The side doors of a generator's housing need something to shut against.

Each door fills a bay 835 wide and 1335 high, with a 4 mm gap all round. Depths count inward from the wall's outer face. The door's folded edge ends at 32. A sponge seal, 12 wide, lies under that edge, level with its outside, and should be squeezed to 8. The lock's cam turns in behind your part at 42 and reaches to 13 mm from the bay's side.

A wall panel with a flange 70 deep stands on one side, a lifting post on the other. Both are bolted on with M8 at depth 56, 277.5 below and 242.5 above the bay's middle. Panels above and below are welded to your part.

Mechanics need an opening of at least 700 × 1150. Rain and engine heat. We'll want 600 a year.

Door edge at 32 plus seal at 8 puts the sealing face at 40. The cam works at 42, so the sheet is 2 mm thick. From there the frame folds back 30 mm on all four sides and ends at 70, level with the panels' flanges. It is one DC01 sheet, laser-cut and folded, and powder coated once the panels above and below are on.

The window leaves a rim of 30 mm, so the opening is 775 × 1275. That rim has two jobs. The seal lies between 4 and 16 mm from the bay's edge, and the fold takes up the first 4, so the seal just lands on flat metal. The cam reaches 17 mm past the rim's inner edge and has a firm hold.

The 9 mm holes in the upright flanges are 16 behind the sealing face, in line with the M8 bolts. The window's corners have a radius of 10.

The folds stop 4 mm short at the corners and leave four holes about 4 mm square, outside the seal and open to the door's gap. Left open, they would let rain in, so they are filled with polyurethane sealant once the frame is bolted in. The panels above and below have the same notch at their corners, so each bead runs on through it, 40 mm out to the wall's face. It is wiped flush, to keep clear of the seal and the door.

CAD program (build123d, mm):

```python
"""Door frame. The rebate that a door shuts against.

z = 0 is the sealing face, 40 behind the wall's outer face, and z runs inward; x and y count from the bay's middle, y up.
"""

import math
from build123d import *

def about(size, middle=0):
    """The two ends of a size that is centred on a place."""
    return middle - size / 2, middle + size / 2


DECK = 480  # top of the skid
NEAR, FAR = SIDES = (-1, 1)  # the two faces of a bent sheet
CLEARANCE = {4: 4.5, 5: 5.5, 6: 6.6, 6.3: 7, 8: 9, 10: 11, 12: 13.5, 16: 17.5, 20: 22}
CLINCH_HOLE = 8.7  # M6 clinch nut
SHEET = 2  # also the inside radius of its bends
WALL_D = 70  # depth of the wall pans
BOLT_IN = 56  # bolt line behind the outer face
BOLT_EDGE, CHAMBER_BOLT_EDGE = 110, 28  # from a panel's ends to its foot bolts; this frame has none
FOOT_HOLE = 14
WIDE_W = 940
DOOR_W = 835
SEAM_Z = (585, 1080, 1600, 2310)  # bolts between wall pans
DOOR_Z = 690
DOOR_H = 1335
FRAME_IN = 40
FRAME_RIM = 30
X, Y, Z = Vector(1, 0, 0), Vector(0, 1, 0), Vector(0, 0, 1)
CUT = Mode.SUBTRACT


def block(xs, ys, zs, radius=0, along=None, mode=Mode.ADD):
    """A box between limits; its edges along one axis, or all of them, may be rounded."""
    low, high = zip(*(sorted(limits) for limits in (xs, ys, zs)))
    box = Solid.make_box(*(b - a for a, b in zip(low, high)), Plane(low))
    if radius:
        box = box.fillet(radius, box.edges().filter_by(along) if along else box.edges())
    add(box, mode=mode)


def bosses(places, way, diameter, length, mode=Mode.ADD):
    add([Solid.make_cylinder(diameter / 2, length, Plane(tuple(at), z_dir=way)) for at in places], mode=mode)


def drill(places, way, diameter, depth):
    bosses(places, way, diameter, depth, CUT)


def folded(points, t, radius):
    """Section of a bent sheet from the corners of its middle line and the inside radius."""
    ways = [(Vector(b) - Vector(a)).normalized() for a, b in zip(points, points[1:])]
    normals = [Z.cross(way) for way in ways]
    mitres = [normals[0], *((a + b) / (1 + a.dot(b)) for a, b in zip(normals, normals[1:])), normals[-1]]
    turns = [math.copysign(1, a.cross(b).Z) for a, b in zip(ways, ways[1:])]
    with BuildSketch() as sketch:
        with BuildLine():
            faces = {side: [Vector(p) + m * side * t / 2 for p, m in zip(points, mitres)] for side in SIDES}
            for side, face in faces.items():
                FilletPolyline(*face, radius=[radius + t * (turn != side) for turn in turns])
            for end in (0, -1):
                Line(faces[NEAR][end], faces[FAR][end])
        make_face()
    return sketch.sketch


def flange(a, b, out, up, depth, t=SHEET, lip=0):
    """Folds a flange toward up along the outer corner line a to b. The flat sheet ends 2 t short of that line; out points away from it."""
    a, b = Vector(a), Vector(b)
    line = [(-2.5 * t, t / 2), (-t / 2, t / 2)] + ([(-t / 2, depth - t / 2), (-lip, depth - t / 2)] if lip else [(-t / 2, depth)])
    extrude(Plane(a, x_dir=out, z_dir=out.cross(up)) * folded(line, t, t), (b - a).length, dir=(b - a).normalized())


def pan(xs, ys, depth, t=SHEET, sides="LRBT", lip=0):
    """A sheet on z = 0 with flanges folded up at its left, right, bottom and top, relieved at the corners. Left and right may have a return lip."""
    x0, x1, y0, y1 = (edge + way * 2 * t * (side in sides) for edge, way, side in zip((*xs, *ys), (1, -1, 1, -1), "LRBT"))
    block((x0, x1), (y0, y1), (0, t))
    for side, x, out in (("L", xs[0], -X), ("R", xs[1], X)):
        if side in sides:
            flange((x, y0), (x, y1), out, Z, depth, t, lip)
    for side, y, out in (("B", ys[0], -Y), ("T", ys[1], Y)):
        if side in sides:
            flange((x0, y), (x1, y), out, Z, depth, t)


def edge_bolts(width, middle=0):
    """Where a wall pan is bolted to the skid."""
    first, last = about(width, middle)
    return [first + (CHAMBER_BOLT_EDGE if width == WIDE_W else BOLT_EDGE), last - BOLT_EDGE, *([middle] if width > 1100 else [])]


def seam_holes(width, low, high, origin=None, depth=BOLT_IN):
    """Holes in both upright flanges of a pan that stands between two heights."""
    origin = low if origin is None else origin
    drill([(-width / 2, z - origin, depth) for z in SEAM_Z if low < z < high], X, CLEARANCE[8], width)


width = DOOR_W
height = DOOR_H
low = DOOR_Z
rim = FRAME_RIM
nuts = ()

with BuildPart() as frame:
    pan(about(width), about(height), WALL_D - FRAME_IN)  # its open corners are filled with sealant once it is bolted in
    block(about(width - 2 * rim), about(height - 2 * rim), (0, SHEET), 10, Axis.Z, CUT)
    seam_holes(width, low, low + height, low + height / 2, BOLT_IN - FRAME_IN)
    if low == DECK:
        drill([(x, -height / 2, BOLT_IN - FRAME_IN) for x in edge_bolts(width)], Y, FOOT_HOLE, SHEET)
    if nuts:
        drill([(u, v, 0) for u, v in nuts], Z, CLINCH_HOLE, SHEET)

result = frame.part
```
